Four of these hold a switch box against an overhead bus duct, without drilling the duct.

Datum: the duct's front face and its edge. Distances run forward from the face, and heights outward from the edge.
- Duct flange: 3 mm thick, painted, to be gripped from behind and earthed through the paint.
- Keeper on the box: 3 mm plate, 79 mm forward, 8.2 mm above the edge.
- Shelf on the box: 13.2 mm below the edge.
- An ear 144 mm forward has a 9.5 mm hole, 6 mm below the edge, for an M8 draw stud fixed in this part. Its nut is tightened to 5 N·m, about 3,100 N.
- Run out 38 mm from its transit position, the part must tilt 6 degrees to pass over the edge. Drawn in, it must not tilt.
- Weight on one: up to 700 N.
- Room across: 16 mm, centred on the ear's hole, between the shelf's bend and a leg of the keeper. Indoors; 1,600 a year.

The neck over the duct's edge decides the material. It is 15 x 8 mm, with a section modulus of 160 mm³. The 700 N acts 26.5 mm from the neck's far end and gives 116 MPa. The stud's 3,100 N pulls on a tooth 14 mm below the neck's centre and adds about 300 MPa. That total is beyond ordinary structural steel, so I use C45 hardened to 35 HRC, which yields near 800 MPa. The hardness also lets the 2 mm tooth bite through paint.

The profile is flat, so it is laser-cut from 15 mm plate, then drilled and tapped M8 for its stud. The top edge runs level under the keeper and then steps down 7 mm. Only when run out does the step reach the keeper and free the hook to tilt. Behind the neck the body deepens to almost 20 mm and reaches down to the shelf. A 2 mm radius eases the inside corner of the nose. Zinc plating follows hardening.

The part in CadQuery (millimetres):

```python
"""Duct hook. Run right out, its step comes under the keeper and it swings over the duct's flange. Drawn in, it is locked down and its tooth cuts the paint.
It is drawn in its transit position: y = 0 lies 24 mm forward of the duct's face, and z = 0 is the duct's edge."""

import cadquery as cq

HOOK_W = 15
HOOK_T = 8
HOOK_TIP = -16
TOE = 13
HOOK_LAND = 82
HOOK_STEP = 7
HOOK_END = 120
STUD_Z = -6
STUD_IN = 12


inside, low = HOOK_TIP + HOOK_T, HOOK_T - HOOK_STEP
outline = [
    (HOOK_TIP, HOOK_T), (HOOK_TIP, -TOE), (inside - 1, -TOE), (inside + 2, 3 - TOE), (inside, 5 - TOE), (inside, 0), (22, 0),
    (HOOK_LAND + HOOK_STEP, -TOE), (HOOK_END, -TOE), (HOOK_END, low), (HOOK_LAND + HOOK_STEP, low), (HOOK_LAND, HOOK_T),
]
piece = cq.Workplane("YZ").polyline(outline).close().extrude(HOOK_W / 2, both=True)
for corner, r in (((HOOK_TIP, HOOK_T), HOOK_T + 2), ((HOOK_TIP, -TOE), 3), ((inside, 0), 2)):
    piece = piece.edges("|X").edges(cq.selectors.NearestToPointSelector((0, *corner))).fillet(r)

for d, deep in ((8, STUD_IN + 2), (6.8, STUD_IN + 4)):
    piece = piece.cut(cq.Workplane("XZ", origin=(0, HOOK_END, STUD_Z)).circle(d / 2).extrude(deep))

result = piece
```
